A restaurant delivery robot stands on sprung swivel casters. This part holds one rear caster above the 5 mm steel chassis plate. Datum: where the swivel axis meets the plate's top face; y points rearward.

- Caster flange 66 × 66 mm, four M5 holes at 52 × 52 mm, top face 67 mm above the plate.
- The caster comes off downward through a 120 mm round hole in the plate, centred on the datum, without opening the robot.
- A hexagonal frame post, 14 mm across flats, stands on the plate at y = -73 and runs up to a shelf 122 mm above it.
- The battery's housing stands 58 mm to one side; its foot on the plate comes within 40 mm, but ends at y = -106. The plate is cut away ahead of y = -120.
- Load: 480 N upward at the wheel, half of the laden robot. The wheel trails by 20 mm.
- Indoors, floors mopped daily.
- One part for left and right, 4,000 a year.

The caster hangs over a hole, so its seat must reach out from solid plate ahead. I fold a hat section from 3 mm steel, laser-cut and zinc plated. It straddles the post, which passes through a 20 mm hole in its top. Being symmetrical, it fits both sides.

The feet end at y = -49, just before the round hole. From there only the top reaches on, stiffened by 18 mm lips. The caster's screws come from below, so their M5 nuts are clinched into the top.

The feet decide the thickness. With the wheel trailing to y = 20, the load acts 115 mm behind the front screws. The rear pair, 38 mm behind those, pulls with 480 × 115 / 38 = 1,450 N, or 726 N a screw. Each screw is 9 mm from the wall and has 27 mm of foot: about 160 MPa, against a yield of 235.

The part in build123d (millimetres):

```python
"""Caster bracket. A hat section round a rear post, whose tail reaches over the caster.

The origin is on the plate's top face, 193 mm ahead of the datum: the swivel axis is at y = 193."""

from build123d import *

base_levels = ((33, 13), (161.5, 8.4), (203, 0))
base_foot = base_levels[0][0]
plate_t = 5
plate_top = base_foot + plate_t
rear_caster = (136, 193)
caster_h = 105
caster_pitch = 52
bridge_t = 3
bridge_lip = 18
stand_w, stand_foot, stand_ys, stand_screws = 74, 57, (90, 144, 228), (98, 38)  # rear caster bracket: inside, reach of its feet, front, heel and tail
post_ys = (-72, 120)
post_af = 14
sheet_t = 2


def corners(w, h, x=0, y=0):
    return [(x + sx * w / 2, y + sy * h / 2) for sx in (-1, 1) for sy in (-1, 1)]


def folded(plane, points, t, width, r=None):
    """Sheet of thickness t along the line through its middle, bent at an inner radius of r, or else of t."""
    with BuildPart() as p:
        with BuildSketch(plane):
            with BuildLine():
                FilletPolyline(*points, radius=(r or t) + t / 2)
            trace(line_width=t)
        extrude(amount=width / 2, both=True)
    return p.part


stand_holes = corners(*stand_screws, 0, sum(stand_ys[:2]) / 2)


def drilled(*patterns):
    """Circles for each (places, diameter)."""
    with BuildSketch() as s:
        for places, d in patterns:
            with Locations(places):
                Circle(d / 2)
    return s.sketch


def top_hat(half, height, reach, width, t=sheet_t):
    """A strap with two feet: half its inner width, its inner height, and how far the feet reach."""
    side = [(reach, t / 2), (half + t / 2, t / 2), (half + t / 2, height + t / 2)]
    return folded(Plane.XZ, side + [(-x, z) for x, z in side[::-1]], t, width)


(nose, heel, tail), height = stand_ys, caster_h - plate_top
with BuildPart() as p:
    with Locations((0, (nose + tail) / 2)):
        add(top_hat(stand_w / 2, height, stand_foot, tail - nose, bridge_t))
    with BuildSketch(Plane.YZ):
        with Locations((heel, height - bridge_lip)):
            RectangleRounded(120, 120, 15, align=(Align.MIN, Align.MAX))
    extrude(amount=stand_foot, both=True, mode=Mode.SUBTRACT)
    holes = drilled((stand_holes, 5.5), (corners(caster_pitch, caster_pitch, 0, rear_caster[1]), 6.4), ([(0, post_ys[1])], post_af + 6))
    extrude(holes, amount=caster_h, mode=Mode.SUBTRACT)

result = p.part
```
